- Stiffens the thin floor pan of a vibratory screen, which would otherwise drum at the motors' 24 Hz.
- The pan is 3 mm sheet between two side walls whose inner faces are 530 mm apart. It falls 1.5 degrees across the box: its underside is 286 mm above the floor at one wall and 272 mm at the other.
- Lengthwise, two cross beams leave the pan unsupported from 196 to 1,104 mm behind the discharge end. The ribs stand at 460 and 720 mm. The second also meets the walls where the motor seats' backing pads bear, from 685 to 760 mm.
- Worst load: 40 kg of media on one rib, pressed down by its weight and 2.1 g of shaking, 1.2 kN spread over the width.
- Room below: down to 213 mm above the floor.
- Damp underside, hosed at times.
- Make 120 a year.

A plate on edge is the simplest rib that is stiff in the direction in which the pan would drum. I cut it by laser from 6 mm S235 and weld it to the pan and to both walls.

Its upper edge is cut to the pan's 1.5 degree fall, so it touches all the way across without packing. The lower edge is level. The height therefore grows from 30 mm at the low wall to 44 mm at the high one, and the rib ends 29 mm above the limit of its room.

At mid-width it is 37 mm high. Without help from the pan or from fixed ends it sees (1,216 x 530 / 8) / (6 x 37² / 6) = 59 N/mm².

With both ribs in place, the longest free stretch of pan drops from 908 to 381 mm. The rib fills the full 530 mm between the walls, so the one at 720 mm also props them apart behind the motor seats' pads.

The model, in CadQuery:

```python
"""Pan rib.

x runs across the box from its middle, with the low wall and its media chute at -x; z is up from the floor.
y = 0 is the middle of the rib's thickness, which stands 460 or 720 mm behind the discharge end.
"""

import math
import cadquery as cq


def tan(degrees):
    return math.tan(math.radians(degrees))


SHEET = 3
PLATE = 6
BOX_X = 268
INNER_X = BOX_X - SHEET
PAN_Z, PAN_FALL = 272, 1.5  # underside at the media chute, toward which it falls so that water and rolling media run off
PAN_RIB_HEIGHT = 30
SPOUT_KNEE_X = 270


def pan_z(x):
    """Height of the pan's underside."""
    return PAN_Z + (x + SPOUT_KNEE_X) * tan(PAN_FALL)


low = PAN_Z - PAN_RIB_HEIGHT
rib = (
    cq.Workplane("XZ")
    .polyline([(-INNER_X, low), (INNER_X, low), (INNER_X, pan_z(INNER_X)), (-INNER_X, pan_z(-INNER_X))])
    .close()
    .extrude(PLATE / 2, both=True)
)

result = rib
```
